On a powered glove, each finger is held against its drive by loops that pass underneath it. I need that loop.

Put the datum midway between its two seams. They are on the flanks of the finger's cloth, 22 mm apart outside, and the loop hangs from them as a half round. The finger needs 19 mm inside. In the tightest place another loop sits ahead and another behind. Each neighbour swings about a line 10.2 mm along the finger from the datum and 6 mm above the seams. At the end of the stroke two loops stand at 42 degrees to each other, and they must not touch.

When the drive pulls the finger open, the loop carries about 13 N, shared by its two sides. It lies on skin, with sweat, for 20 minutes at a time. Quantity is 330,000 a year.

The two neighbours decide this shape. At 42 degrees the space between loops closes toward the palm, so the loop is wide where there is room and narrow where there isn't.

At the seams it is 12 mm wide, for a good length of stitching. Under the finger it is 7 mm, which leaves only about 0.25 mm to the next loop at the end of the stroke, to be tried in sewn cloth. A straight 12 mm loop would overlap its neighbour by about 4 mm there.

The material is a 1.5 mm textile laminate, soft on the skin; with a 22 mm span it leaves the 19 mm inside. Half of 13 N on the 7 × 1.5 mm waist is 0.6 MPa, a light load for the cloth. The blank is flat with gently curved tapers, so a steel-rule die cuts it, and it takes its half-round shape when it is sewn in.

The part in CadQuery (millimetres):

```python
"""Finger loop."""

import cadquery as cq

LOOP_CLOTH = 1.5
FINGER_W = 22
FINGER_LOOP = (FINGER_W, 12, 7)


def loop(span, width, waist):
    """Half a ring under the finger, from seam to seam."""
    outline = (
        cq.Workplane("YZ")
        .polyline([(-width / 2, 0), (-waist / 2, -span / 2), (waist / 2, -span / 2), (width / 2, 0)])
        .close()
        .extrude(span / 2, both=True)
    )
    return (
        cq.Workplane("XZ")
        .circle(span / 2)
        .circle(span / 2 - LOOP_CLOTH)
        .extrude(width, both=True)
        .intersect(outline)
    )


result = loop(*FINGER_LOOP)
```
